A box on a robot's elbow, where 230 V cables from the base meet plugs for the upper motors, has to be closed against scale and splashes yet open for service. Seen from one outer corner, the box is 58 x 116 mm, its opening runs from 10 to 54 mm across and from 10 to 106 mm along, and its four M4 threads stand at 18 and 50 mm across, 5 and 111 mm along. A 1 mm rubber gasket covers the rim; nothing loads the closure but the gasket, and 300 boxes a year need one.

The box leaves little choice of outline. The rim on one long side is only 4 mm wide, so the lid has to cover the box to its very edge: 58 x 116 mm with 3 mm corners. A smaller lid would uncover part of the gasket.

The thickness is the real decision. All four screws sit at the ends, 106 mm apart along the box, and between them only the lid's stiffness presses the rubber. Thin sheet would bow there and leak at mid-length. 3 mm steel is eight times as stiff as 1.5 mm and needs no folded edge, which the narrow rim has no room for anyway.

Even 3 mm is too weak for solid rubber, though. To squeeze that by a fifth, 0.2 mm, takes at least 1 MPa, or 14 N per mm of length on the two long rims, which are 10 and 4 mm wide. Over 106 mm that would bow the lid by 0.8 mm, so at mid-length the rubber is hardly pressed and splashes can get in. So I ask the gasket's designer for a soft closed-cell sponge of the same outline, 1.5 mm thick, and the screws are tightened only until 1 mm is left. At about 0.1 MPa the bow is then under 0.1 mm.

It is cut by laser from DC01 with four 4.5 mm holes and powder coated. The coat and the gasket insulate it from the box, and the box, anodised and on a painted bracket, has no sure earth either, so without an earth wire a chafed lead could make both live. The lid therefore has an M4 stud, 8 mm long, welded underneath before it is coated and kept free of powder. It stands 32 mm across and 22 mm along, 10 mm clear of the rim and well above the leads. I ask the box's designer for two M4 earth screws in its floor, on bare metal: one wired to the earth core of a cable, the other to the stud, by 150 mm of 1.5 mm2 wire, so that the lid can be laid aside. The lid's own screws can't do this, as the sponge loads them with only some 60 N each. Until the box has its earth screws, the stud earths nothing and the cables must stay dead. The long sides remain its weak spot: on the sponge they keep out splashes, but I wouldn't trust them against a jet.

CAD program (OpenSCAD, mm):

```openscad
// Junction lid. The outer corner that the brief measures from is at x = 0, y = -34; the face at z = 0 lies on the gasket.

$fn = 96;
eps = 0.01;

CLEAR_M4 = 4.5;

LID_T = 3;
JUNCTION = [0, 58, -34, 82];  // x0, x1, y0, y1
CORNER_R = 3;
JUNCTION_LID_SCREWS = [for (x = [18, 50], y = [-29, 77]) [x, y]];
// M4, welded under the lid and kept free of powder: diameter, length; its foot
EARTH_STUD = [4, 8];
EARTH_STUD_AT = [32, -12, 0];

// A rounded rectangle.
module block(x0, x1, y0, y1, r) {
    translate([x0 + r, y0 + r])
        offset(r = r)
            square([x1 - x0 - 2 * r, y1 - y0 - 2 * r]);
}

module junction_outline() {
    difference() {
        block(JUNCTION[0], JUNCTION[1], JUNCTION[2], JUNCTION[3], CORNER_R);
        for (at = JUNCTION_LID_SCREWS)
            translate(at)
                circle(d = CLEAR_M4);
    }
}

module lid() {
    linear_extrude(LID_T)
        junction_outline();
    translate(EARTH_STUD_AT - [0, 0, EARTH_STUD[1]])
        cylinder(d = EARTH_STUD[0], h = EARTH_STUD[1] + eps);
}

lid();
```
